Design the arm of a model-truck shift servo. Datum: middle of its underside, z up, x along the arm, in mm.

- Output shaft: 20-tooth spline, 3 over tips, 2.64 at roots, top at z 2; plain 3.2 journal below z −0.1. An M1.6 × 8 screw, head 3.5, enters it from above; its hole ends at z −1.65.
- Servo deck: z −0.3, with an open gland 4.2 across round the shaft. The O-ring in it must not climb out.
- Spring link: 0.55 wire, coil 5.65 inside and 3.4 high, round the shaft's axis. Its lower leg leaves the coil as a tangent on the −y side, kinks by 45° at x 4.4 and runs along x to 8.9.
- An M1.6 × 4 screw, head 3.8, at x 6.3, y −1.55, must clamp that leg.

Loads: 2 N sideways at the clamp screw, 22 N mm at worst from the spring. Wet and muddy. 50,000 a year.

Spline, hub and two screw seats in a part this small call for moulding. PA6-GF30 is stiff, and thread-forming screws hold in it.

The hub is 5.2 mm across, so the 5.65 mm coil has room to wind tighter. It rises to z 7.2, about as high as the coil. The shaft screw seats at z 6.9, which puts 3.1 mm of screw into the shaft and leaves 0.55 mm under its tip.

The arm is 9.3 mm long. Two lands with a 0.6 mm channel between them guide the leg. The channel's floor lets the wire stand 0.1 mm proud, so the clamp screw's head presses on wire before plastic, over about 2.2 mm. A boss under that screw deepens its thread.

A ring-shaped nose, 4 mm across and 0.2 high, hangs over the gland. It stops 0.1 mm above the deck, so it keeps the O-ring in without rubbing.

CAD program (CadQuery, mm):

```python
"""Horn."""

import math
import cadquery as cq

DRAFT = 0.5
RUN_FIT = 0.05
LEAD_IN = 0.3
SPLINE_D, SPLINE_ROOT_D, SPLINE_TEETH, SPLINE_L, SPLINE_FIT = 3, 2.64, 20, 2, 0.02
NOSE_D = 4
NOSE_H = 0.2
HORN_BASE_D, HORN_BASE_H, HUB_D, HORN_H, HORN_EDGE_R = 6.1, 3.5, 5.2, 7.2, 0.25
ARM_UNDER, ARM_TIP, ARM_NEAR_ANGLE, ARM_FAR_ANGLE, ARM_BLEND = 1.5, 9.3, 8, 13, 1.5
TIP_NEAR_Y, TIP_FAR_Y = -0.8, 0.4
LAND_TOP, LAND_EDGE_R = 4.3, 0.15
NEAR_LAND_X = 3.3
FAR_LAND_X, FAR_LAND_END, FAR_LAND_Y, FAR_LAND_R = 3.4, 5.7, 1.85, 0.3
LINK_X, LINK_Y, LINK_BOSS_D, LINK_BOSS_UNDER = 6.3, -1.55, 3.25, 0.4
ANCHOR_X, ANCHOR_Y, ANCHOR_D = 4.5, -1.5, 0.7
SIDE_HOLE_Z, SIDE_HOLE_D, SIDE_HOLE_DEPTH = 4.9, 0.6, 0.5
HEAD_SEAT_D, HEAD_SEAT_DEPTH = 3.9, 0.3
BUTTON_D = 1.6
BUTTON_PILOT_D = 1.35
BUTTON_CLEAR_D = 1.8
WIRE_D = 0.55
COIL_R = 3.1
WIRE_BEND_R = 1.1
SHORT_KINK = 45
KINK_R = COIL_R / math.sin(math.radians(SHORT_KINK))
WIRE_NIP = 0.1
CHANNEL_W, CHANNEL_FLOOR = WIRE_D + RUN_FIT, LAND_TOP - WIRE_D + WIRE_NIP


def polar(radius, degrees):
    return radius * math.cos(math.radians(degrees)), radius * math.sin(math.radians(degrees))


def spline_outline(grown=0.0):
    """The 3 mm, 20-tooth servo spline"""
    corners = ((SPLINE_D, -0.1), (SPLINE_D, 0.1), (SPLINE_ROOT_D, 0.4), (SPLINE_ROOT_D, 0.6))
    points = [polar(d / 2 + grown, 360 * (k + part) / SPLINE_TEETH) for k in range(SPLINE_TEETH) for d, part in corners]
    return cq.Workplane("XY").polyline(points).close()


def arm_outline():
    """The arm's sides leave the base as tangents; the near one blends into the linkage screw's boss."""
    near, far = polar(HORN_BASE_D / 2, ARM_NEAR_ANGLE - 90), polar(HORN_BASE_D / 2, 90 - ARM_FAR_ANGLE)
    near_end = (LINK_X, near[1] + (LINK_X - near[0]) * math.tan(math.radians(ARM_NEAR_ANGLE)))
    return (
        cq.Sketch()
        .circle(HORN_BASE_D / 2)
        .polygon([near, near_end, (ARM_TIP, TIP_NEAR_Y), (ARM_TIP, TIP_FAR_Y), (FAR_LAND_END, FAR_LAND_Y), far, near])
        .push([(LINK_X, LINK_Y)])
        .circle(LINK_BOSS_D / 2)
        .reset()
        .clean()
        .vertices(cq.selectors.BoxSelector((NEAR_LAND_X, -ARM_TIP, -1), (LINK_X, LINK_Y, 1)))
        .fillet(ARM_BLEND)
        .reset()
        .vertices(">X")
        .fillet(HORN_EDGE_R)
        .reset()
    )


def make_lands():
    """The two lands beside the channel; the near one's inner end slants along the spring's kink."""
    slant = math.radians(SHORT_KINK)
    corner = KINK_R + CHANNEL_W / 2 * math.tan(slant / 2)
    heel = -CHANNEL_W / 2 - (corner - NEAR_LAND_X) * math.tan(slant)
    near = (
        cq.Workplane("XY")
        .polyline([(corner, -CHANNEL_W / 2), (NEAR_LAND_X, heel), (NEAR_LAND_X, -ARM_TIP), (2 * ARM_TIP, -ARM_TIP), (2 * ARM_TIP, -CHANNEL_W / 2)])
        .close()
        .extrude(2 * LAND_TOP)
        .edges("|Z")
        .fillet(WIRE_BEND_R - CHANNEL_W / 2)
    )
    far = (
        cq.Workplane("XY", origin=(FAR_LAND_X, CHANNEL_W / 2, 0))
        .box(FAR_LAND_END - FAR_LAND_X, HORN_BASE_D, 2 * LAND_TOP, centered=False)
        .edges("|Z")
        .fillet(FAR_LAND_R)
    )
    return near.union(far)


def make_horn():
    # Arm with its two lands, and between them the channel for the spring's short leg, on a raised floor
    horn = (
        cq.Workplane("XY")
        .workplane(offset=ARM_UNDER)
        .placeSketch(arm_outline())
        .extrude(LAND_TOP - ARM_UNDER, taper=DRAFT)
        .faces(">Z")
        .edges()
        .fillet(LAND_EDGE_R)
    )
    lands = make_lands()
    channel = cq.Workplane("XY", origin=(0, 0, CHANNEL_FLOOR)).rect(3 * ARM_TIP, ARM_TIP).extrude(LAND_TOP)
    step = cq.Workplane("XY", origin=(KINK_R - ARM_TIP / 2, 0, HORN_BASE_H)).rect(ARM_TIP, ARM_TIP).extrude(LAND_TOP)
    horn = horn.cut(channel.cut(lands)).cut(step.cut(lands))
    horn = (
        horn.edges()
        .filter(lambda e: abs(e.Center().z - HORN_BASE_H) < 0.01 and e.BoundingBox().xmin < NEAR_LAND_X / 2)
        .fillet(HORN_EDGE_R)
    )
    # Base and the linkage screw's boss, under the arm
    for (x, y), d, under in (((0, 0), HORN_BASE_D, 0), ((LINK_X, LINK_Y), LINK_BOSS_D, LINK_BOSS_UNDER)):
        horn = horn.union(cq.Workplane("XY", origin=(x, y, ARM_UNDER)).circle(d / 2).extrude(under - ARM_UNDER, taper=DRAFT))
    horn = horn.edges().filter(lambda e: e.BoundingBox().zmax < ARM_UNDER / 2).fillet(HORN_EDGE_R)
    # Hub, with the seat of the horn screw and a small hole in its side
    hub = cq.Workplane("XY", origin=(0, 0, HORN_BASE_H)).circle(HUB_D / 2).extrude(HORN_H - HORN_BASE_H, taper=DRAFT)
    horn = horn.union(hub).faces(">Z").edges().fillet(HORN_EDGE_R)
    horn = (
        horn.copyWorkplane(cq.Workplane("XY", origin=(0, 0, HORN_H)))
        .pushPoints([(0, 0)])
        .cboreHole(BUTTON_CLEAR_D, HEAD_SEAT_D, HEAD_SEAT_DEPTH)
    )
    horn = horn.cut(cq.Workplane("YZ", origin=(-HUB_D / 2, 0, SIDE_HOLE_Z)).circle(SIDE_HOLE_D / 2).extrude(SIDE_HOLE_DEPTH))
    # Socket for the 3 mm, 20-tooth spline
    horn = horn.cut(spline_outline(SPLINE_FIT).extrude(SPLINE_L))
    horn = horn.cut(cq.Workplane(obj=cq.Solid.makeCone((SPLINE_D + LEAD_IN) / 2, SPLINE_ROOT_D / 2, LEAD_IN)))
    # Nose that keeps the O-ring in its gland
    nose = cq.Solid.makeCone(NOSE_D / 2, (NOSE_D + LEAD_IN) / 2, NOSE_H, pnt=cq.Vector(0, 0, -NOSE_H))
    horn = horn.union(cq.Workplane(obj=nose))
    horn = horn.cut(cq.Workplane("XY").circle((SPLINE_D + LEAD_IN) / 2).extrude(-NOSE_H))
    # Pilot of the linkage screw, and the small blind hole beside it
    land_top = cq.Workplane("XY", origin=(0, 0, LAND_TOP))
    horn = horn.copyWorkplane(land_top).pushPoints([(LINK_X, LINK_Y)]).cskHole(BUTTON_PILOT_D, BUTTON_D, 60)
    horn = horn.copyWorkplane(land_top).pushPoints([(ANCHOR_X, ANCHOR_Y)]).hole(ANCHOR_D, LAND_TOP - HORN_BASE_H)
    return horn


result = make_horn()
```
